Design the pinion by which a servo motor turns a robot's forearm roll. Distances run forward from the motor's flange face.

The motor's hollow shaft ends at that face and has a 19 mm bore, 40 mm deep, with a 6 mm keyway; retaining compound is allowed. The driven wheel has 60 teeth of module 1.5 and a 20° pressure angle. It lies between 76 and 92 mm, with its axis 63 mm from the motor's. We need a 2.5:1 reduction and 0.15 mm of backlash in the pair.

On the way, the pinion passes through a 50 mm hole in the housing. From 57 to 73 mm another wheel leaves a radius of only 27 mm free. Peak torque is 13.6 N m, speed up to 4,430 rpm, in gear oil. The motor goes in with its pinion on. Build rate: 400 a year.

A 2.5:1 reduction on 60 teeth gives 24 teeth, with a 39 mm tip diameter that goes through the 50 mm hole. The teeth run from 75 to 93 mm, so they overlap the wheel by 1 mm at each end. Their edges are chamfered to slide into mesh.

Pinion and shaft are one piece. The 28 mm shaft is thinner than the 32.25 mm root circle, so the hob runs out freely, and it leaves 13 mm beside the other wheel.

The shank is 18.97 mm across, which leaves a thin gap for the compound, and has a key 28 mm long. At peak the tooth force is 13.6/0.018/cos 20° = 800 N. Acting 84 mm from the flange, it bends the shank's mouth to about 100 MPa.

16MnCr5 is turned, keyed, hobbed and case-hardened for hard teeth on a tough core. The shank is then ground to its fit.

The part in build123d (millimetres):

```python
"""A4 pinion."""

import math
from typing import NamedTuple
from build123d import *

FOREARM = 752
X, Y, Z = Vector(1, 0, 0), Vector(0, 1, 0), Vector(0, 0, 1)
STOCK = 3
LEAD = 0.5
BOND = 0.03
BACKLASH = 0.1  # of a spur mesh, in modules: it takes up the centres' scatter and what the teeth move in hardening
KEYS = {4: (4, 2.5, 16), 5: (5, 3, 12), 6: (6, 3.5, 28), 8: (7, 4, 28)}  # DIN 6885 by width: height, depth in the shaft, length
SQUEEZED = {1.5: 1.15, 2: 1.5, 3: 2.3}  # O-ring cord, and the depth of its recess


def face(origin, out, x=None):
    """A working plane whose normal points out of the metal."""
    return Plane(origin, x or (Y if abs(out.X) > 0.99 else Z.cross(out) if abs(out.X) > 1e-6 else X), out)


def polar(r, angle, x=0, y=0):
    return x + r * math.cos(math.radians(angle)), y + r * math.sin(math.radians(angle))


def circle(r, count, start=0):
    return [polar(r, start + 360 * k / count) for k in range(count)]


def spun(points, on=Plane.XY):
    """A body of revolution about the plane's normal, from its half section (radius, height)."""
    return Solid.revolve(Face(Wire.make_polygon([(r, 0, z) for r, z in points])), 360, Axis.Z).moved(on.location)


def ring(bore, d, z0, z1, on=Plane.XY):
    return spun([(bore / 2, z0), (d / 2, z0), (d / 2, z1), (bore / 2, z1)], on)


def block(x0, x1, y0, y1, z0, z1, radius=0, along=None):
    box = Solid.make_box(x1 - x0, y1 - y0, z1 - z0, Plane((x0, y0, z0)))
    return box.fillet(radius, box.edges().filter_by(along) if along else box.edges()) if radius else box


class Pocket(NamedTuple):
    """A milled flat, pocket or keyway with round corners, centred on `at`; `fit` gives its flanks a finish pass."""
    name: str
    on: Plane
    length: float
    width: float
    depth: float = 0
    radius: float = 11
    at: tuple = (0, 0)
    above: float = STOCK
    fit: bool = False

    def cutters(self):
        with BuildPart(mode=Mode.PRIVATE) as cut:
            with BuildSketch(self.on.offset(-self.depth)), Locations(self.at):
                if 2 * self.radius < self.width:
                    RectangleRounded(self.length, self.width, self.radius)
                else:
                    SlotOverall(self.length, self.width)
            extrude(amount=self.depth + self.above + LEAD)
        return cut.solids()


def keyway(d, width, z):
    return Pocket("keyway", face((d / 2, 0, z), X, Z), KEYS[width][2], width, KEYS[width][1], width / 2, above=0)


def key_top(d, width):
    """From the axis to the floor of a hub's keyway."""
    return d / 2 + KEYS[width][0] - KEYS[width][1] + 0.3


def machine(features):
    """Cuts the features out of the part that is being built."""
    add([cutter for feature in features.values() for cutter in feature.cutters()], mode=Mode.SUBTRACT)


class Servo(NamedTuple):
    """Flange face at z = 0, body toward +z; the hollow shaft takes a keyed shank."""
    side: float
    diagonal: float
    length: float
    flange: float
    pilot: float
    pcd: float
    screw: int
    stator: float
    rotor: float
    bearing: tuple
    seal: tuple
    shank: tuple
    key: int
    sockets: tuple
    cord: float

    @property
    def holes(self):
        return circle(self.pcd / 2, 4, 45)

    @property
    def recess(self):
        """The pilot's end presses an O-ring on the floor of its recess."""
        return MOTOR_PILOT + SQUEEZED[self.cord]


WRIST_MOTOR = Servo(88, 114, 255, 9, 80, 100, 6, 76, 44, (30, 55, 13), (30, 42, 7), (19, 40), 6, ((180, 20), (222, 16)), 2)
MOTOR_PILOT = 3
ARM_END = 414
WRIST_MODULE = 1.5
WRIST_TEETH = {"A4": (24, 60), "A5": (24, 46), "A6": (29, 41)}
A4_REAR_X = ARM_END - FOREARM


class Teeth(NamedTuple):
    module: float
    count: int
    z0: float
    z1: float

    @property
    def tip(self):
        return self.module * (self.count + 2)


class Turned(NamedTuple):
    """From `start`, each step (diameter, end) runs along z. `seats` are the diameters that fit, `hub_key` a broached keyway (bore, width), `groove` is (diameter, from, to)."""
    start: float
    outside: list
    inside: list = []
    cuts: dict = {}
    teeth: Teeth = None
    hub_key: tuple = ()
    seats: tuple = ()
    groove: tuple = ()

    @property
    def end(self):
        return self.outside[-1][1]

    def contour(self, way):
        """The outer (1) or inner (-1) contour as (radius, z), with a lead-in on each edge that stands proud."""
        steps, points, z0 = self.outside if way > 0 else self.inside, [], self.start
        for k, (d, z1) in enumerate(steps):
            before, after = (way * (d - steps[n][0]) / 2 if 0 <= n < len(steps) else d for n in (k - 1, k + 1))
            points += [(d / 2 - way * LEAD, z0), (d / 2, z0 + LEAD)] if before > 1.5 else [(d / 2, z0)]
            points += [(d / 2, z1 - LEAD), (d / 2 - way * LEAD, z1)] if after > 1.5 else [(d / 2, z1)]
            z0 = z1
        return points or [(0, self.start), (0, self.end)]


def flank(module, count, backlash, depth=2.25):
    """One side of a 20 degree involute tooth gap, as (radius, degrees from the gap's middle). Each gear of a pair gives half of the backlash."""
    pitch = module * count / 2
    base, root = pitch * math.cos(math.radians(20)), pitch - 1.25 * module
    def involute(r):
        return math.tan(angle := math.acos(min(base / r, 1))) - angle
    radii = [root + depth * module * k / 7 for k in range(8)]
    return [(r, math.degrees(math.pi / 2 / count + backlash / 4 / pitch + involute(r) - involute(pitch))) for r in radii]


def cut_teeth(teeth):
    """Gives the rim of the part that is being built its spur teeth, chamfered to slide into mesh; one tooth points along x."""
    gap, pitch, edges = flank(teeth.module, teeth.count, BACKLASH * teeth.module), 360 / teeth.count, []
    flanks = [[Vector(*polar(r, (k + 0.5) * pitch + way * a), teeth.z0) for r, a in gap[::way]] for k in range(teeth.count) for way in (-1, 1)]
    for this, following in zip(flanks, flanks[1:] + flanks[:1]):
        edges += [Edge.make_spline(this), Edge.make_line(this[-1], following[0])]
    rim = gap[0][0] - 1
    add(ring(2 * rim, teeth.tip + 2, teeth.z0, teeth.z1), mode=Mode.SUBTRACT)
    add(Solid.extrude(Face(Wire(edges), [Wire.make_circle(rim - 1, Plane.XY.offset(teeth.z0))]), Z * (teeth.z1 - teeth.z0)))
    tip = teeth.tip / 2
    add([spun([(tip - 2 * LEAD, z - way * LEAD), (tip + LEAD, z - way * LEAD), (tip + LEAD, z + 2 * way * LEAD)]) for z, way in ((teeth.z0, 1), (teeth.z1, -1))], mode=Mode.SUBTRACT)


def cut_hub_key(bore, width, z0, z1):
    add(block(0, key_top(bore, width), -width / 2, width / 2, z0, z1), mode=Mode.SUBTRACT)


def pinion_shaft(motor, shaft, teeth):
    """A pinion cut on its shaft, whose keyed shank is bonded into the motor."""
    d, length = motor.shank
    return Turned(teeth.z0, [(teeth.tip, teeth.z1), (shaft, 0), (d - BOND, length - 1)], cuts={"key": keyway(d, motor.key, length / 2)}, teeth=teeth, seats=(d - BOND,))


A6_GEAR_AT = 284
A5_GEAR_AT = 265
A4_GEAR_AT = 246
GEAR_W = 16
A4_TEETH_AT, A5_TEETH_AT, A6_TEETH_AT = (Teeth(WRIST_MODULE, count, at, at + GEAR_W) for (_, count), at in zip(WRIST_TEETH.values(), (A4_GEAR_AT, A5_GEAR_AT, A6_GEAR_AT)))
A4_PINION, A5_PINION, A6_PINION = (pinion_shaft(WRIST_MOTOR, 28, Teeth(WRIST_MODULE, count, t.z0 - 1 + A4_REAR_X, t.z1 + 1 + A4_REAR_X))
                                   for (count, _), t in zip(WRIST_TEETH.values(), (A4_TEETH_AT, A5_TEETH_AT, A6_TEETH_AT)))
sizes = A4_PINION

with BuildPart() as piece:
    with BuildSketch(Plane.XZ):
        Polygon(*sizes.contour(1), *sizes.contour(-1)[::-1], align=None)
    revolve(axis=Axis.Z)
    if sizes.groove:
        add(ring(sizes.groove[0], 2 * sizes.groove[0], *sizes.groove[1:]), mode=Mode.SUBTRACT)
    if sizes.teeth:
        cut_teeth(sizes.teeth)
    if sizes.hub_key:
        cut_hub_key(*sizes.hub_key, sizes.start, sizes.end)
    if sizes.cuts:
        machine(sizes.cuts)

result = piece.part
```
